In a 600 V test switch block, this part screens one voltage pole from the poles on both sides. Measured from the pole's centre on the base's top face, grooves lie at x ±10.3 mm, 2.6 mm wide at the floor, 3.2 mm at the mouth and 3.5 mm deep; the base is 92 mm from front to rear. The pole's contacts are clamped down on this part by #8 screws at y ±17.5, and by studs with 7 mm squares at y ±33. At y -17.5 a jaw foot, 14.3 x 12.7 x 0.6 mm, must lie sunk, and the base has a matching recess 0.6 mm deep and 13.1 mm long. Fixed live metal rises 25.5 mm above the face it stands on, and a 13.7 mm wide handle swings over it. We need 20,000 a year.

Two walls joined by a floor make one moulding that the pole's own screws hold down, so it needs no fixings. Flame-retardant polycarbonate is tough enough for thin, tall walls.

The walls rise 33.5 mm, about 6 mm above the fixed metal on the 1.7 mm floor. They taper from 1.9 mm at the root to 1.2 mm at the crest, which gives draft on both faces and leaves 18.7 mm between them for the handle. Skirts 3.2 mm deep enter the grooves and stop 0.3 mm short of the bottom, so the floor seats first.

The jaw's seat is sunk 0.6 mm, and the floor bulges down by the same amount into the base's recess. The thickness therefore stays even and the jaw keeps its height. Screw holes are 4.5 mm, and the studs' squares pass through 7.4 mm openings. The tops of the walls are cut away at both ends.

The model, in FreeCAD:

```python
"""Barrier."""

import math

import FreeCAD as App
import Part
from FreeCAD import Vector

PITCH = 20.6
CONTACT_Y = 17.5
STUD_Y = 33
SCREW_HOLE = 4.5
BASE_W = 92
DRAFT = 1
BARRIER_FLOOR, BARRIER_WALL, BARRIER_H, BARRIER_SKIRT, BARRIER_DRAFT = 1.7, 1.9, 33.5, 3.2, 0.6
BARRIER_CHAMFER = (5, 12)
CHANNEL_W = 14.3
JAW_T = 0.6
JAW_W = 12.7
SQUARE_W = 7
SEAT_PLAY = 0.2


def both_sides(half):
    """A right half and its mirror image, as one row of corners from left to right."""
    return [(-x, *rest) for x, *rest in half[::-1]] + half


def rounded(corners):
    """The face inside corners (x, z, radius)."""
    points = [Vector(x, 0, z) for x, z, radius in corners]
    bends = []
    for i, (x, z, radius) in enumerate(corners):
        corner = points[i]
        if not radius:
            bends.append((corner, corner, corner))
            continue
        back = (points[i - 1] - corner).normalize()
        ahead = (points[(i + 1) % len(points)] - corner).normalize()
        angle = back.getAngle(ahead) / 2
        length = radius / math.tan(angle)
        middle = corner + (back + ahead).normalize() * (radius / math.sin(angle) - radius)
        bends.append((corner + back * length, middle, corner + ahead * length))
    edges = []
    for i, (start, middle, end) in enumerate(bends):
        edges.append(Part.LineSegment(bends[i - 1][2], start).toShape())
        if corners[i][2]:
            edges.append(Part.Arc(start, middle, end).toShape())
    return Part.Face(Part.Wire(edges))


half, root, slope = BASE_W / 2 - 0.5, BARRIER_WALL / 2, math.tan(math.radians(BARRIER_DRAFT))
crest, hem = root - BARRIER_H * slope, root - BARRIER_SKIRT * math.tan(math.radians(3 * DRAFT))
run, drop = BARRIER_CHAMFER
x = PITCH / 2
profile = rounded(both_sides([(x - root, 0, 1.5), (x - hem, -BARRIER_SKIRT, 0.5), (x + hem, -BARRIER_SKIRT, 0.5), (x + root, 0, 0),
                              (x + crest, BARRIER_H, 0), (x - crest, BARRIER_H, 0), (x - root, BARRIER_FLOOR, 0.6)]))
barrier = profile.translated(Vector(0, -half, 0)).extrude(Vector(0, 2 * half, 0))

triangle = Part.makePolygon([
    Vector(-PITCH, half, BARRIER_H - drop),
    Vector(-PITCH, half, BARRIER_H),
    Vector(-PITCH, half - run, BARRIER_H),
    Vector(-PITCH, half, BARRIER_H - drop),
])
chamfer = Part.Face(triangle).extrude(Vector(2 * PITCH, 0, 0))
barrier = barrier.cut([chamfer, chamfer.mirror(Vector(0, 0, 0), Vector(0, 1, 0))])

# The jaw's seat, and holes for screws and studs
barrier = barrier.fuse(Part.makeBox(CHANNEL_W, JAW_W, JAW_T,
                                    Vector(-CHANNEL_W / 2, -CONTACT_Y - JAW_W / 2, -JAW_T))).removeSplitter()
seat_w = JAW_W + 2 * SEAT_PLAY
cuts = [Part.makeBox(CHANNEL_W, seat_w, JAW_T,
                     Vector(-CHANNEL_W / 2, -CONTACT_Y - seat_w / 2, BARRIER_FLOOR - JAW_T))]
square = SQUARE_W + 2 * SEAT_PLAY
for side in (-1, 1):
    cuts.append(Part.makeCylinder(SCREW_HOLE / 2, BARRIER_H, Vector(0, side * CONTACT_Y, -BARRIER_SKIRT)))
    cuts.append(Part.makeBox(square, square, BARRIER_FLOOR,
                             Vector(-square / 2, side * STUD_Y - square / 2, 0)))

result = barrier.cut(cuts).removeSplitter()
Part.show(result)
```
